The rotor of a small servo motor turns at up to 5000 rpm and must be balanced in two planes by taking material away. The magnets and the core can't be drilled, so a sacrificial part goes at each end of the core: two a motor, 100,000 a year.

Both sit on a shaft seat 22.03 mm across. Taking the core's front end as zero, a 25 mm shaft shoulder stands 3 mm in front of it, and the first part fills that space. The second goes against the core's rear end at 50 mm, where the seat runs on for 4 mm. Magnets surround the core between 15.7 and 19.2 mm radius, and their ends come within 0.6 mm of both parts. The finished rotor enters a 40 mm bore. There is no torque to carry, but the part must stay tight at 100 °C and must not draw flux from the magnets' ends.

Steel would bridge the magnets' ends and short part of their flux, so this is aluminium, 6061-T6. It is turned from tube and parted off, which wastes little for so plain a ring.

Aluminium grows more than the steel shaft: about 0.02 mm on 22 mm by 100 °C. The bore is therefore 21.97 mm, a grip of 0.06 mm, and about 0.04 mm remains when hot. Pressing it on stretches the bore by 0.27%, at most about 190 MPa of hoop stress, below the alloy's yield of some 275 MPa.

The ring is 3 mm thick, as the shoulder allows, and 36 mm across. That leaves 7 mm of radial width to drill on the second ring, and 5.5 mm on the first, where the shoulder covers the inner 1.5 mm. The ring also covers the inner 2.3 mm of the magnets' ends, so they can't wander out, and stays well inside the 40 mm bore. A 0.5 mm chamfer on one side leads it onto the seat.

The model, in build123d:

```python
"""Balance ring; z = 0 is its plain face, which points to the rear on both rings. The chamfered face goes onto the seat first."""

from build123d import *

LEAD_IN = 0.5
CORE_SEAT_D = 22
CORE_GRIP = 0.03
BALANCE_GRIP = 0.06
BALANCE_D, BALANCE_T, BALANCE_EDGE = 36, 3, 0.3
BALANCE_BORE = CORE_SEAT_D + CORE_GRIP - BALANCE_GRIP


def outline(plane, *corners):
    """A face on that plane from corners (u, v) or (u, v, radius)."""
    with BuildSketch() as face:
        Polygon(*[c[:2] for c in corners], align=None)
        for u, v, radius in (c for c in corners if len(c) == 3):
            fillet(face.vertices().sort_by_distance((u, v, 0))[0], radius)
    return plane * face.sketch


def half_section(*corners):
    """A face from corners (radius, z), to be revolved about Z."""
    return outline(Plane.XZ, *corners)


bore, rim, edge = BALANCE_BORE / 2, BALANCE_D / 2, BALANCE_EDGE
with BuildPart() as disc:
    revolve(half_section((bore, 0), (rim, 0), (rim, BALANCE_T - edge), (rim - edge, BALANCE_T), (bore + LEAD_IN, BALANCE_T), (bore, BALANCE_T - LEAD_IN)))

result = disc.part
```
